This is the middle shaft of a derailleur's gear train, which reduces the speed 4.4 times at its input and 5 times at its output. It runs between two plastic bearings of 2.05 mm bore whose faces are 5.5 mm apart; the front one is 2.3 mm deep, the rear one 3.4 mm. Measured back from the front face, a driving pinion (10 teeth, module 0.4, profile shift +0.3) lies from 3.15 to 5.75 mm, with its axis 10.8 mm away. The driven sector (50 teeth, shift −0.3) lies from 0.15 to 3.15 mm, 12.0 mm away on the other side, and its 4.47 mm shaft runs on past this gear. If the motor stalls, the sector's teeth push back with about 80 N. Greased and enclosed; 60,000 a year.

The ratios call for a wheel with 44 teeth and a pinion with 10. I make both in one piece with their journals, so no joint has to carry the torque.

At 80 N, the pinion's small teeth see roughly 240 MPa, which rules out plastic. Metal injection moulding in 420 stainless forms all the teeth at once; the piece is then hardened, and the journals are ground to 1.97 mm.

Ten standard teeth would be badly undercut, so the pinion's profile is shifted outward by 0.3 module. The wheel is shifted inward by the same amount, to suit its own pinion at 10.8 mm.

The pinion fills the sector's width. The wheel behind it is 1.8 mm thick and 18.1 mm across, which passes the sector's shaft with 0.7 mm to spare. Four windows lighten it, between spokes 1.2 mm wide. Journals of 2.2 and 3.2 mm use the bearings' depth, and 0.15 mm of end play remains at each face.

The part in CadQuery (millimetres):

```python
"""Middle gear. It turns about z, which points rearward; the front bearing's face lies at z = 12.85."""

from math import acos, asin, cos, degrees, pi, radians, sin, tan
import cadquery as cq


def polar(r, angle, at=(0, 0)):
    return at[0] + r * cos(radians(angle)), at[1] + r * sin(radians(angle))


PLAY = 0.03
MODULE = 0.4
PINION_Z = 10
MIDDLE_Z = 44
SHIFT = 0.3
BACKLASH = 0.04
MESH_1, MESH_2 = -5, -1.5  # directions from axle to axle
SECTOR_X = (13, 16)
MIDDLE_X = (16.4, 18.2)
JOURNAL_D = 2
MIDDLE_ENDS = (10.8, 21.4)


def teeth(plane, module, count, shift, first, addendum=0.9):
    """Involute teeth of 20 degrees; one points along the angle first."""
    pitch = module * count / 2
    base, root, tip = pitch * cos(radians(20)), pitch + module * (shift - 1.25), pitch + module * (shift + addendum)
    involute = lambda r: tan(acos(base / r)) - acos(base / r)
    half = lambda r: degrees((pi / 2 + 2 * shift * tan(radians(20)) - BACKLASH / module) / count + involute(pitch) - involute(r))
    foot = max(base, root + 0.15)
    middle = (foot + tip) / 2
    heel = degrees(asin(foot / root * sin(radians(half(foot)))))  # parallel flanks below the foot
    gear = plane.moveTo(*polar(root, first - heel))
    for k in range(count):
        a = first + k * 360 / count
        if k > 0:
            gear = gear.lineTo(*polar(root, a - heel))
        gear = (
            gear.lineTo(*polar(foot, a - half(foot)))
            .threePointArc(polar(middle, a - half(middle)), polar(tip, a - half(tip)))
            .lineTo(*polar(tip, a + half(tip)))
            .threePointArc(polar(middle, a + half(middle)), polar(foot, a + half(foot)))
            .lineTo(*polar(root, a + heel))
        )
    return gear.close()


def journal(d, start, end):
    return cq.Workplane("XY", origin=(0, 0, start)).circle(d / 2).extrude(end - start)


def window(inner, outer, start, end, spoke):
    """A lightening hole between two radii and two directions, a spoke's width short of each."""
    plane = cq.Workplane("XY", origin=(0, 0, MIDDLE_X[0]))
    thickness = MIDDLE_X[1] - MIDDLE_X[0]
    apex = polar(spoke / sin(radians((end - start) / 2)), (start + end) / 2)
    wedge = plane.polyline([apex, polar(30, start, apex), polar(30, end, apex)]).close().extrude(thickness)
    return plane.circle(outer).circle(inner).extrude(thickness).intersect(wedge).edges("|Z").fillet(0.7)


pinion = teeth(
    cq.Workplane("XY", origin=(0, 0, SECTOR_X[0])), MODULE, PINION_Z, SHIFT, MESH_2
).extrude(MIDDLE_X[0] - SECTOR_X[0])

wheel = teeth(
    cq.Workplane("XY", origin=(0, 0, MIDDLE_X[0])), MODULE, MIDDLE_Z, -SHIFT, MESH_1 + 180 + 180 / MIDDLE_Z
).extrude(MIDDLE_X[1] - MIDDLE_X[0])
opening = window(3, 7, 45, 135, 0.6)
for k in range(4):
    wheel = wheel.cut(opening.rotate((0, 0, 0), (0, 0, 1), 90 * k))

gear = pinion.union(wheel)
for start, end in zip((SECTOR_X[0], MIDDLE_X[1]), MIDDLE_ENDS):
    gear = gear.union(journal(JOURNAL_D - PLAY, start, end))

result = gear
```
